Ten thin blades cut a potato into strips. This part holds them in a grid and comes off the machine for washing.

- Blades: five each way at 12.7 mm pitch, for six cells a side. Each is 0.8 mm thick and 109 mm long, and its ends swell to 1.0 mm over small spring dimples.
- Each blade bears on the undersides of its ends. Its cutting edge is 10 mm above that level, and its back reaches up to 6 mm below it over the middle 75.2 mm.
- The edges face a flat stand and must not touch it.
- Three M6 studs stand 30 mm out of the stand, 64 mm from the grid's centre, on three of its four corners. Washers and wing nuts need 7.7 mm of each.
- Load: 1,000 N on the blades, away from the stand.
- Potato juice, hand washing, food contact; 20,000 a year.

I cast the frame solid in A356 aluminium in a permanent mould and polish it. It is light to lift off and has no ribs or pockets that hold juice; only the blade slots need a brush. The rim has 2 degrees of draft and the window 3.

Six cells fix the window at 76.2 mm. The outside is 111 mm square, which leaves about 17 mm of rim for the blades' ends and room for the 6.6 mm stud holes.

The slots are sawn right across from the back, 0.9 mm wide, so the 1.0 mm dimpled ends press in. They are 10.3 mm deep, which puts the cutting edges 0.3 mm inside the back face. The potato pushes each blade onto its slot's floor, with 6.7 mm of metal beneath it.

At 17 mm thick, the frame also covers the deepest blade backs by 0.7 mm, and the studs keep ample thread for the nuts.

The model, in CadQuery:

```python
"""Blade frame."""

import cadquery as cq

DIE_DRAFT = 2
CORE_DRAFT = 3
EDGE = 1.5  # radius on the edges of castings
PITCH, CELLS = 12.7, 6
WINDOW, WINDOW_R = PITCH * CELLS, 4
FRAME, FRAME_R, FRAME_T = 111, 12, 17
STUD_HOLE = 6.6
SLOT_W, SLOT_DEPTH = 0.9, 10.3  # the cut presses the blades onto the floors
ROD_AT = 64


def cast_frame():
    """z = 0 is the back, which lies on the front stand. It is solid, so that no juice can stand in it."""
    outline = cq.Sketch().rect(FRAME, FRAME).vertices().fillet(FRAME_R).reset()
    opening = cq.Sketch().rect(WINDOW, WINDOW).vertices().fillet(WINDOW_R).reset()
    window = cq.Workplane("XY").placeSketch(opening).extrude(FRAME_T, taper=-CORE_DRAFT)
    reach = WINDOW / 2 + 2  # takes in the rim of the window, but not the outer edges
    return (
        cq.Workplane("XY")
        .placeSketch(outline)
        .extrude(FRAME_T, taper=DIE_DRAFT)
        .faces(">Z")
        .edges()
        .fillet(EDGE)
        .cut(window)
        .faces(">Z")
        .edges(cq.selectors.BoxSelector((-reach, -reach, FRAME_T - 1), (reach, reach, FRAME_T + 1)))
        .fillet(1)
    )


stud_holes = (
    cq.Workplane("XY")
    .polarArray(ROD_AT, 135, 180, 3)
    .circle(STUD_HOLE / 2)
    .extrude(FRAME_T)
)
slots_y = (
    cq.Workplane("XY")
    .rarray(PITCH, PITCH, CELLS - 1, 1)
    .rect(SLOT_W, 2 * FRAME)
    .extrude(SLOT_DEPTH)
)
slots_x = (
    cq.Workplane("XY")
    .rarray(PITCH, PITCH, 1, CELLS - 1)
    .rect(2 * FRAME, SLOT_W)
    .extrude(SLOT_DEPTH)
)

result = cast_frame().cut(stud_holes).cut(slots_y).cut(slots_x)
```
